Wanted: the moving half of a finger hinge, driven by an oil-filled rubber bellows on its back. 140 a year.

Origin at the axle; z runs out along the finger, y to its back.
- The other half is a fork with a 6.1 mm gap, 10 mm wide outside. It holds a 2 mm hardened axle, a coiled spring pin. When straight, its cheeks end at z = 2.1 mm, reach y = 3.4 mm, and must stop there. Their corners on the palm side are rounded to 2 mm, and the gap's floor is at z = -2.1 mm.
- The finger bar is 6.5 × 3.2 mm, centred at y = -0.4 mm. It begins at z = 3.5 mm and takes 1.5 mm cross pins at 5.2 and 7.8 mm.
- The bellows' end plate has two legs, 3.2 mm long in z about z = 7.8 mm, 8.88 mm apart inside, held by the second pin. Its outer face is at z = 9.4 mm and needs backing. Between the legs it begins at y = 3.05 mm, with 1.05 mm radii in the corners.
- The bellows is 15.8 mm across, its folds centred at y = 10.8 mm.

Travel 0 to 90 degrees. Thrust up to 90 N at y = 10.2 mm. Sweat.

The bellows comes within 2.9 mm of the axle, so nothing of this half may swing up into it. I make the knuckle round, 2 mm in radius and 6 mm wide. It runs on the axle in a 2.3 mm bore, where 90 N gives 90 / (2 × 6) = 7.5 MPa. Milled 7075, anodised, bears that without a bush. The axle is 2.13 to 2.25 mm thick before it is pressed in, and between the cheeks it partly springs open again, so a 2.1 mm bore might bind. At 2.3 mm there is always 2.3 - 2.25 = 0.05 mm of play or more. If the axle stays at 2 mm, the play is 0.3 mm: the straight finger can then lean back by 0.15 / 3.4 = 0.044 rad, or 2.5 degrees, and the knuckle can touch the gap's floor when the bent finger is pushed in. To keep the play small, press several axles of the batch into forks before the part is made, measure them between the cheeks, and narrow the bore to 0.05 mm over the thickest.

Behind the knuckle two shoulders meet the fork's cheeks at z = 2.1 mm. They rise to y = 3.4 mm, because a stop near the axle would have hardly any lever. Between them the metal is hollowed for the bellows.

The bar lies in a socket open to the palm side, so it can be milled from there. Its side walls are 1.7 mm thick, and notches 0.6 mm deep let the plate's legs sit close.

At z = 9.44 mm a buttress rises to y = 5 mm behind the end plate, with a 1.05 mm radius at its foot. The plate leans on its top, and so can't tip. The thrust acts 5.2 mm above that edge and the pin lies 5.4 mm below it, so the legs and their pin still hold 90 × 5.2 / 5.4 = 87 N, about 43 N a leg. The buttress bears 90 + 87 = 177 N. Just above its foot radius that gives 177 × 1.95 / (10 × 1.56² / 6) = 85 MPa, which 7075 bears.

With square ends at the notches, the foot radius would cut 0.2 mm into the rounded corners between the plate's legs, and the plate wouldn't seat. So a 1 mm bevel at 45 degrees takes off each end, up to the buttress. At the notch the metal then reaches y = 2.05 mm, where the plate's corner leaves room up to 2.29 mm.

The part in CadQuery (millimetres):

```python
"""Hinge tongue."""

import cadquery as cq

BAR_T = 3.2
HINGE_W, HINGE_T, HALF_L = 10, 4, 11
BAR_Y = (BAR_T - HINGE_T) / 2  # the bars lie flush with the palm side of the hinges
SHOULDER = 2.1  # the fork's cheeks butt on the tongue's shoulders here when straight
TONGUE_W = 6
STOP_H, STOP_W, STOP_Z = 3.4, 0.4, (3, 6)  # cheeks and shoulders rise on both sides of the bellows, and give the stop 2.5 of lever
SOCKET_FROM, SOCKET_W, SOCKET_R = 3.5, 6.56, 1.05
AXLE_RUN = 2.3  # the axle is a coiled pin, and can spring open to 2.25 between the cheeks
PIN_D = 1.5
PIN_Z = 7.8
BAR_PIN_Z = 5.2  # this pin holds the bar's end down, 5.8 from the socket's mouth
LEG_T = 3.2
LEG_GAP = 8.8
LEG_PLAY = 0.08
BUTTRESS_H = 5
BUTTRESS_R = 1.05
FOOT_BEVEL = 1  # keeps the ends of the foot radius out of the rounded corners between the end plate's legs
PLATE_OUT = PIN_Z + LEG_T / 2
BUTTRESS_Z = PLATE_OUT + LEG_PLAY / 2


def cross_bore(y, z, d):
    """A cutter for a hole along x, right through the hinge."""
    return cq.Workplane("YZ").center(y, z).circle(d / 2).extrude(HINGE_W, both=True)


# The hinge half seen from the side, with its stop and its buttress
r = HINGE_T / 2
half = (
    cq.Workplane("YZ")
    .moveTo(-r, 0)
    .lineTo(r, 0)
    .lineTo(r, SHOULDER)
    .lineTo(STOP_H, SHOULDER)
    .lineTo(STOP_H, STOP_Z[0])
    .lineTo(r, STOP_Z[1])
    .lineTo(r, BUTTRESS_Z - BUTTRESS_R)
    .tangentArcPoint((r + BUTTRESS_R, BUTTRESS_Z), relative=False)
    .lineTo(BUTTRESS_H, BUTTRESS_Z)
    .lineTo(BUTTRESS_H, HALF_L)
    .lineTo(-r, HALF_L)
    .close()
    .extrude(HINGE_W / 2, both=True)
)
# A tongue is round about the axle, so that no corner of it swings into the bellows.
half = half.union(cq.Workplane("YZ").circle(r).extrude(HINGE_W / 2, both=True))

crest = HINGE_W / 2 - STOP_W
cradle = [(-TONGUE_W / 2, HINGE_T / 2), (TONGUE_W / 2, HINGE_T / 2), (crest, STOP_H), (crest, BUTTRESS_H), (-crest, BUTTRESS_H), (-crest, STOP_H)]
half = half.cut(cq.Workplane("XY", origin=(0, 0, STOP_Z[1])).polyline(cradle).close().extrude(-HALF_L))  # the bellows lies between the two stops

cheek_w = HINGE_W - TONGUE_W / 2
for side in (-1, 1):
    half = half.cut(
        cq.Workplane("XY", origin=(side * (TONGUE_W + cheek_w) / 2, 0, -HINGE_T))
        .box(cheek_w, 2 * HINGE_T, HINGE_T + SHOULDER, centered=(True, True, False))
    )

socket = (
    cq.Workplane("XY", origin=(0, BAR_Y - BAR_T / 2, SOCKET_FROM))
    .box(SOCKET_W, BAR_T, HALF_L, centered=(True, False, False))
    .edges("|Y")
    .fillet(SOCKET_R)
)
half = half.cut(socket).cut(cross_bore(BAR_Y, BAR_PIN_Z, PIN_D))

notches = (  # notches for the end plate's legs
    cq.Workplane("XY", origin=(0, 0, PIN_Z))
    .pushPoints([(side * (LEG_GAP / 2 + 1), 0) for side in (-1, 1)])
    .box(2, 2 * BUTTRESS_H, LEG_T + LEG_PLAY)
)
half = half.cut(notches)

notch, top = LEG_GAP / 2, HINGE_T / 2 + BUTTRESS_R
for side in (-1, 1):  # bevels on the foot radius, drawn 1 too large on the open sides
    bevel = [(side * (notch + 1), top - FOOT_BEVEL - 1), (side * (notch + 1), top + 1), (side * (notch - FOOT_BEVEL - 1), top + 1)]
    half = half.cut(cq.Workplane("XY", origin=(0, 0, BUTTRESS_Z)).polyline(bevel).close().extrude(-BUTTRESS_R))

half = half.cut(cross_bore(0, 0, AXLE_RUN)).cut(cross_bore(BAR_Y, PIN_Z, PIN_D))

result = half
```
